- Holds wash water under a removable bucket and heats it to 35 °C.
- Datum: centre of the tank's top flange face, z up; mm.
- Above: the well's underside, with a 92 × 196 opening. Screws come down at (±57, ±55) and (±25, ±109.5). A sponge gasket, 2.4 thick, is to be squeezed to 1.6.
- The bucket's spout holds the water at z −13.9. Up to 0.14 L more may arrive at once; beyond that, water must leave downward at (32, 45).
- Heater: 1,800 W, thread M42 × 2 with a 50 mm back nut, entering level at z −53 from the −y end; its loop is 175 long and reaches up to z −55.
- Floor: M8 × 1 fittings to the pump at (32, −72) and a drain at (0, −72); probes in 12 mm bungs at (−31, −70) and (32, −46).
- At least 0.5 L above the element.
- Room: 63 to the side, 165 downward.
- 3,000 yearly.

With a mains heater inside, a dry tank is the fault to plan for, so the material is V0 PP. Moulding forms pad, bosses and stand pipe together; one slide makes the heater's pad.

The tank is 96 × 200 mm at the top and 88 mm deep, with 2.5 mm walls. From the water line at z −13.9 down to the element's top at z −55 it holds about 17,300 mm² × 41 mm = 0.7 L.

The stand pipe ends at z −3, 11 mm over the water line. That leaves room for about 0.17 L before it overflows, and its lower end forms a spigot for a tube.

A 1.6 mm rim inside the gasket and stops at the eight screws set the squeeze. The end wall is thickened to 6 mm round the 43 mm heater hole, and two ribs keep the back nut from turning while the heater is tightened. Floor bosses, 11 mm deep, give the fittings enough thread and are tapped in a jig.

The model, in build123d:

```python
"""Heating tank. Tank that is sealed under the clean well, with a pad for the heater, floor bosses for outlet and drain, and a stand pipe that leads
what rises 11 over the level out through the floor; z = 0 on its flange"""

import math
from build123d import *

UP = (0, 0, 1)
DOWN = (0, 0, -1)
RIGHT = (1, 0, 0)
AFT = (0, 1, 0)
SIDES = (1, -1)
CUT = Mode.SUBTRACT
THIN_WALL = 2.5
DRAFT, DEEP_DRAFT = 1, 0.6
BOSS_D = 8.6
PILOT_D = 3.1
SMALL_BOSS_D = 6.6
SMALL_PILOT_D = 2.3
BIG_TUBE = 8
TAP_DEPTH = 8.5
SQUEEZED = 1.6
TANK_SIZE, TANK_H, HEATER_DROP, HEATER_THREAD, HEATER_PAD = (96, 200), 88, 53, 42, 6
TANK_OUTLETS = [(32, -72), (0, -72)]
OUTLET_DROP = TANK_H + 11
PROBE_AT = (-31, -70)
GUARD_AT = (32, -46)
PROBE_D = 12
OVERFLOW_AT, OVERFLOW_D, OVERFLOW_DROP, OVERFLOW_SPIGOT = (32, 45), 14, 3, 16
TANK_NOSE = 113
TANK_FLANGE, TANK_MOUTH, TANK_COVER, COVER_SKIRT, UPSTAND, UPSTAND_BORE = (
    (TANK_SIZE[0] + w, TANK_SIZE[1] + l, r) for w, l, r in ((29, 32, 14), (6, 6, 17), (5, 5, 16.5), (1.4, 1.4, 14.7), (0.4, 0.4, 14.2), (-4, -4, 12)))
TANK_SCREWS, TANK_END_SCREWS = ([(s * x, t * y) for s in SIDES for t in SIDES] for x, y in ((57, 55), (25, 109.5)))
PROBE_SEAT = 7


def at(x=0, y=0, z=0, way=UP):
    """A work plane that faces the given way; its x is the product's x, or y on a side face."""
    return Plane((x, y, z), x_dir=(0, 1, 0) if way[0] else (1, 0, 0), z_dir=way)


def oblong(w, h, r, plane=Plane.XY):
    with BuildSketch(mode=Mode.PRIVATE) as sketch:
        RectangleRounded(w, h, r) if r else Rectangle(w, h)
    return plane * sketch.face()


def outline(points, plane=Plane.XY):
    """A polygon of (x, y) or (x, y, corner radius)."""
    area = sum(a[0] * b[1] - a[1] * b[0] for a, b in zip(points, points[1:] + points[:1]))
    face = Face(Wire.make_polygon([p[:2] for p in (points if area > 0 else points[::-1])]))
    for x, y, r in (p for p in points if len(p) == 3):
        face = face.fillet_2d(r, [face.vertices().sort_by_distance((x, y, 0))[0]])
    return plane * face


def half_section(points):
    """The (radius, z) outline of a round piece."""
    return outline(points, Plane.XZ)


def turned(points, plane=Plane.XY):
    return plane * Solid.revolve(half_section(points), 360, Axis.Z)


def rod(d, h, plane=Plane.XY):
    return Solid.make_cylinder(d / 2, h, plane)


def post(d, h, plane=Plane.XY, draft=DEEP_DRAFT):
    """A round boss or core pin that narrows from its plane."""
    return Solid.make_cone(d / 2, d / 2 - slope(h, draft), h, plane)


def tapped(d, plane):
    """The hole for a push-in fitting: its thread, and the drill's run beyond."""
    return turned([(0, 0), (d / 2, 0), (d / 2, TAP_DEPTH), (d / 2 - 0.5, TAP_DEPTH), (d / 2 - 0.5, TAP_DEPTH + 2), (0, TAP_DEPTH + 2 + 0.3 * (d - 1))], plane)


def slope(h, draft=DEEP_DRAFT):
    return h * math.tan(math.radians(draft))


def wedge(plane, near, far, length):
    """A rib from the rectangle near (x0, x1, y0, y1) on its plane to the rectangle far."""
    x0, x1, y0, y1 = near
    frame = Plane(plane.from_local_coords((x0, y1, 0)), x_dir=plane.x_dir, z_dir=-plane.y_dir)
    return Solid.make_wedge(x1 - x0, length, y1 - y0, far[0] - x0, y1 - far[3], far[1] - x0, y1 - far[2], frame)


def rib(w, h, length, plane, draft=DEEP_DRAFT):
    """A rib that is w by h at its free edge and thickens toward its root."""
    g = slope(length, draft)
    return wedge(plane, (-w / 2, w / 2, -h / 2, h / 2), (-w / 2 - g, w / 2 + g, -h / 2 - g, h / 2 + g), length)


HEATER_WALL = Plane((0, THIN_WALL + slope(HEATER_DROP, DRAFT) - TANK_SIZE[1] / 2, -HEATER_DROP), x_dir=RIGHT, z_dir=(0, -1, -slope(1, DRAFT)))
drilled = True

w, l = TANK_SIZE
mouth, outlets = at(way=DOWN), [at(x, y, -OUTLET_DROP) for x, y in TANK_OUTLETS]
r, low, high = OVERFLOW_D / 2, -TANK_H - OVERFLOW_SPIGOT, -OVERFLOW_DROP
with BuildPart() as tank:
    extrude(oblong(w, l, 14, mouth), TANK_H, taper=DRAFT)
    extrude(oblong(*TANK_FLANGE, mouth), THIN_WALL)
    extrude(oblong(*TANK_COVER), SQUEEZED)
    add([post(BOSS_D, 13.5, at(x, y, 0, DOWN)) for x, y in TANK_SCREWS] + [rib(6.4, 14, 12, at(x, y - math.copysign(3.7, y), -12)) for x, y in TANK_END_SCREWS])
    add([rod(SMALL_BOSS_D - 0.2, SQUEEZED, at(x, y)) for x, y in TANK_SCREWS + TANK_END_SCREWS])
    add(post(HEATER_THREAD + 9, HEATER_PAD - 1, HEATER_WALL.offset(1), 3))
    add([post(13.6, OUTLET_DROP - TANK_H, at(x, y, -TANK_H, DOWN)) for x, y in TANK_OUTLETS])
    extrude(oblong(w - 2 * THIN_WALL, l - 2 * THIN_WALL, 11.5), SQUEEZED, mode=CUT)
    extrude(oblong(w - 2 * THIN_WALL, l - 2 * THIN_WALL, 11.5, mouth), TANK_H - THIN_WALL, taper=DRAFT, mode=CUT)
    add([rib(2, 11, 8, at(s * 11, HEATER_WALL.origin.Y + 4.5, -HEATER_DROP - 25.3, DOWN)) for s in SIDES])  # keep the back nut from turning
    add([post(PROBE_D + 5, PROBE_SEAT, at(x, y, -TANK_H)) for x, y in (PROBE_AT, GUARD_AT)])
    add(turned([(0, low), (r - 0.1, low), (r + 0.1, -TANK_H), (r + 1, -TANK_H), (r + 0.2, high), (0, high)], at(*OVERFLOW_AT)))
    add(turned([(0, low), (r - 1.75, low), (r - 2, 7 - TANK_H), (r - 1.3, high), (0, high)], at(*OVERFLOW_AT)), mode=CUT)
    add([post(PROBE_D + 0.06, PROBE_SEAT, at(x, y, -TANK_H)) for x, y in (PROBE_AT, GUARD_AT)], mode=CUT)
    add([post(HEATER_THREAD + 1, 20, at(0, -TANK_NOSE, -HEATER_DROP, AFT))] + [post(6.4, 20, outlet) for outlet in outlets], mode=CUT)
    add([post(d, 12, at(x, y, SQUEEZED, DOWN)) for d, holes in ((PILOT_D, TANK_SCREWS), (SMALL_PILOT_D, TANK_END_SCREWS)) for x, y in holes], mode=CUT)
    if drilled:
        add([tapped(BIG_TUBE, outlet) for outlet in outlets], mode=CUT)

result = tank.part
```
